- Backbone of a two-nozzle placement head; 100 a year. Axial load 3 N.
- Datum: x from front end, y from open side, z from bottom.
- Bearing block, x 0–80: back at y 17.5, top at z 38.7, top edge at the open side relieved 1.4 deep, 1.3 high. M2.5 from above: x 6/75, y 3.5/14.5.
- Gantry bracket behind, at z 20: M3 at x 8/24/44/74; 3 mm dowels at x 16/67.
- Air fitting, 11.6 across corners: x 57, z 20. Vents: x 34, z 11/29.
- Front plate: M2 at x 142, z 5.5/34.5; 2.5 mm dowel at z 23.2.
- Rear plate, top at z 37.5: M2 at x 177, from above y 2.5/15.5, from behind z 4.5.
- Inner board: M2 at x 109/132, z 20. Outer board: M2.5 at x 160.5/192.5, z 5.5/34.5. Clip: M2.5 at x 200, z 34.
- Lead bushes, 10 mm: x 149.5, z 7.8/32.2. Ribbon plug, 22 x 5, passes at x 120.5, z 34.

Block, plates and bracket all locate on this piece, so accurate inner faces matter more than strength at 3 N. A stock 40 x 20 mm channel in 6063-T6 already has the shape. It is sawn to 204 mm, 4 mm past the clip's screw, with a 40-degree bevel at the rear.

The inside is then milled to 2.5 mm walls, which puts the web at y 17.5 and the upper flange at z 37.5. The block needs z 38.7, so a seat 1.2 mm deep goes into the upper flange and leaves 1.3 mm under the screws. A 1.2 mm lip remains at the open side, which the block's relieved edge clears. Seat, inner faces and dowel holes are cut in one set-up, so they agree with each other.

Dowel holes are 0.02 mm under size and hold their pins. The fitting gets a 13 mm hole. The ribbon plug gets a 24 x 6.5 mm window, so it passes ready-made.

The part in OpenSCAD (millimetres):

```openscad
// Channel.

$fn = 96;
eps = 0.01;

CHANNEL_H = 40;  // its inside is milled, so that block and plates share their datums
CHANNEL_D = 20;
CHANNEL_L = 204;
WALL = 2.5;
SLANT_X = 182;
SLANT_ANGLE = 40;
AXIS_Y = 9;
PITCH = 18;
MID = CHANNEL_H / 2;
WEB_Y = CHANNEL_D - WALL;
AXIS_Z = [MID + PITCH / 2, MID - PITCH / 2];
PRESS = 0.02;
M2_CLEAR = 2.4;
M25_CLEAR = 2.7;
M3_CLEAR = 3.4;
MOUNT_X = [8, 24, 44, 74];
MOUNT_DOWEL_X = [16, 67];
MOUNT_DOWEL = [3, 10];
SEAT_DEPTH = 1.2;  // the block's seat in the upper flange, which keeps its screws away from the bore
SEAT_LIP = 1.2;
SEAT_RUN_OUT = 10;
PORT_CLEAR = 13;
VENT_CLEAR = 3;
LEAD_HOLE = 10;
LEAD_X = 149.5;
LEAD_ANGLE = 18;
BLOCK_L = 80;
BLOCK_SCREW_X = [6, 75];
BLOCK_SCREW_OFF = 5.5;
PORT_X = 57;
VENT_X = 34;
FRONT_PLATE_X = 140;
REAR_PLATE_X = 175;
PLATE_T = 4;
ROD_OFF = 6.5;
PLATE_SCREW_OFF = 14.5;  // the plates' screws through the web
REAR_SCREW_OFF = -15.5;
PLATE_DOWEL_OFF = 3.2;  // pins the front plate in line with the block
PLATE_DOWEL = [2.5, 5];
ENCODER_SCREW_X = [109, 132];
BOARD = [39, 36, 1.6];
BOARD_X = 176.5;
BOARD_INSET = 3.5;
BOARD_HOLES = [for (i = [-1, 1]) for (k = [-1, 1])
    [BOARD_X + i * (BOARD[0] / 2 - BOARD_INSET), MID + k * (BOARD[1] / 2 - BOARD_INSET)]];
RIBBON_X = 120.5;
RIBBON_WINDOW_Z = 34;
RIBBON_WINDOW = [24, 6.5, 1.5];  // the ribbon's plug passes it
CLIP_X = 200;
CLIP_Z = 34;
PLATE_TOP = MID - WALL;
BLOCK_TOP = PLATE_TOP + SEAT_DEPTH;
LEAD_Z = [for (side = [1, -1])
    MID + side * (PITCH / 2 + (CHANNEL_D - WALL / 2 - AXIS_Y) * tan(LEAD_ANGLE))];

// each group of holes: diameter, places
FLANGE_HOLES = [
    [M25_CLEAR, [for (x = BLOCK_SCREW_X) for (side = [-1, 1]) [x, AXIS_Y + side * BLOCK_SCREW_OFF]]],
    [M2_CLEAR, [for (side = [-1, 1]) [REAR_PLATE_X + PLATE_T / 2, AXIS_Y + side * ROD_OFF]]],
];
WEB_HOLES = [
    [PORT_CLEAR, [[PORT_X, MID]]],
    [VENT_CLEAR, [for (z = AXIS_Z) [VENT_X, z]]],
    [LEAD_HOLE, [for (z = LEAD_Z) [LEAD_X, z]]],
    [M3_CLEAR, [for (x = MOUNT_X) [x, MID]]],
    [M2_CLEAR, [for (off = [-PLATE_SCREW_OFF, PLATE_SCREW_OFF]) [FRONT_PLATE_X + PLATE_T / 2, MID + off]]],
    [M2_CLEAR, [[REAR_PLATE_X + PLATE_T / 2, MID + REAR_SCREW_OFF]]],
];
WEB_DOWELS = [
    [MOUNT_DOWEL[0] - PRESS, [for (x = MOUNT_DOWEL_X) [x, MID]]],
    [PLATE_DOWEL[0] - PRESS, [[FRONT_PLATE_X + PLATE_T / 2, MID + PLATE_DOWEL_OFF]]],
];
WEB_THREADS = [
    [2.5, BOARD_HOLES],
    [2.5, [[CLIP_X, CLIP_Z]]],
    [2, [for (x = ENCODER_SCREW_X) [x, MID]]],
];
SLANT_Y = (CHANNEL_L - SLANT_X) * tan(SLANT_ANGLE);

module holes(groups) {
    for (group = groups)
        for (place = group[1])
            translate(place) circle(d = group[0]);
}

module rounded_rectangle(size, r) {
    offset(r = r) square([size[0] - 2 * r, size[1] - 2 * r], center = true);
}

// draws in x and z, and extrudes from y towards the front
module from_back(y, depth) {
    translate([0, y, 0]) rotate([90, 0, 0]) linear_extrude(depth) children();
}

module channel() {
    difference() {
        linear_extrude(CHANNEL_H)
            polygon([[0, 0], [SLANT_X, 0], [CHANNEL_L, SLANT_Y], [CHANNEL_L, CHANNEL_D], [0, CHANNEL_D]]);

        // inside
        translate([-eps, -eps, WALL])
            cube([CHANNEL_L + 2 * eps, WEB_Y + eps, CHANNEL_H - 2 * WALL]);

        // the block's seat
        from_back(WEB_Y, WEB_Y - SEAT_LIP)
            hull()
                for (x = [-BLOCK_L, BLOCK_L])
                    translate([x, MID + BLOCK_TOP - SEAT_RUN_OUT]) circle(SEAT_RUN_OUT);

        // upper flange
        translate([0, 0, CHANNEL_H - WALL - eps])
            linear_extrude(WALL + 2 * eps) holes(FLANGE_HOLES);

        // web
        from_back(CHANNEL_D + eps, WALL + 2 * eps) {
            holes(WEB_HOLES);
            holes(WEB_THREADS);
            holes(WEB_DOWELS);
            translate([RIBBON_X, RIBBON_WINDOW_Z])
                rounded_rectangle(RIBBON_WINDOW, RIBBON_WINDOW[2]);
        }
    }
}

channel();
```
